This is the driven gear of the high-pressure stage in a miniature oil pump for a prosthetic hand, made 200 times a year. It is fixed on a shaft of 3.02 mm and meshes with an equal idler 6 mm away. Both lie in a chamber plate 1.5 mm thick, in bores of 6.88 mm diameter between flat ground faces. The stage should deliver at least 20 mm3 a turn and still pump at 35 bar, with peaks of 45 bar, at up to 6,000 rpm in ISO VG 32 oil.

Two equal gears 6 mm apart have a pitch diameter of 6 mm. The chamber of 6.88 mm then allows tips of 6.8 mm, with 0.04 mm of play round them. That fixes the module at 0.4 and the teeth at 15. Delivery is about 2 pi x 0.4² x 15 x 1.485 = 22 mm3 a turn.

So little oil is easily lost past the sides. The gear is therefore 1.485 mm wide, only 0.015 less than its chamber, and that width has to be ground, together with the plate it runs in. It is hobbed in 42CrMo4 and hardened first, so that faces and bore keep their size in use.

The bore of 3.005 mm is pressed on the shaft. A key would cut into the ring between bore and tooth roots, which is only 1 mm thick. The teeth are straight, with 20 degrees of pressure angle, and each is 0.06 mm thinner than half the pitch, for backlash.

The model, in FreeCAD:

```python
"""Spur gear."""

import math
import FreeCAD as App
import Part
from FreeCAD import Vector

GEAR_BORE = 3.005
PUMP_LEVELS = (66.5, 72.5, 74.5, 80.5, 82, 89.9)  # faces of the five plates
MODULE = 0.4
GEAR_TEETH = 15
GEAR_PLAY = {1: 0.03, 3: 0.015}
GEAR_X = MODULE * GEAR_TEETH / 2


def polar(r, degrees):
    return r * math.cos(math.radians(degrees)), r * math.sin(math.radians(degrees))


GEAR_BACKLASH = 0.06


def gear_outline():
    """Involute teeth of 20 degrees; a tooth lies on +x."""
    pitch, base = GEAR_X, GEAR_X * math.cos(math.radians(20))
    tip, root = pitch + MODULE, pitch - 1.25 * MODULE
    involute = lambda r: math.degrees(math.tan(a := math.acos(min(base / r, 1))) - a)
    half = lambda r: 90 / GEAR_TEETH - math.degrees(GEAR_BACKLASH / 2 / pitch) + involute(pitch) - involute(r)
    edges = []
    for k in range(GEAR_TEETH):
        at = lambda r, side, turn=k: Vector(*polar(r, 360 * turn / GEAR_TEETH + side * half(r)), 0)
        curves = [
            Part.LineSegment(at(root, -1), at(base, -1)),
            Part.Arc(at(base, -1), at(pitch + 0.1, -1), at(tip, -1)),
            Part.LineSegment(at(tip, -1), at(tip, 1)),
            Part.Arc(at(tip, 1), at(pitch + 0.1, 1), at(base, 1)),
            Part.LineSegment(at(base, 1), at(root, 1)),
            Part.LineSegment(at(root, 1), at(root, -1, k + 1)),
        ]
        edges += [c.toShape() for c in curves]
    return Part.Face(Part.Wire(edges))


def gear_width(k):
    return PUMP_LEVELS[k + 1] - PUMP_LEVELS[k] - GEAR_PLAY[k]


k = 3
bore = GEAR_BORE

width = gear_width(k)
part = gear_outline().extrude(Vector(0, 0, width)).translated(Vector(0, 0, -width / 2))
part = part.cut(Part.makeCylinder(bore / 2, width + 2, Vector(0, 0, -width / 2 - 1)))

result = part
Part.show(result)
```
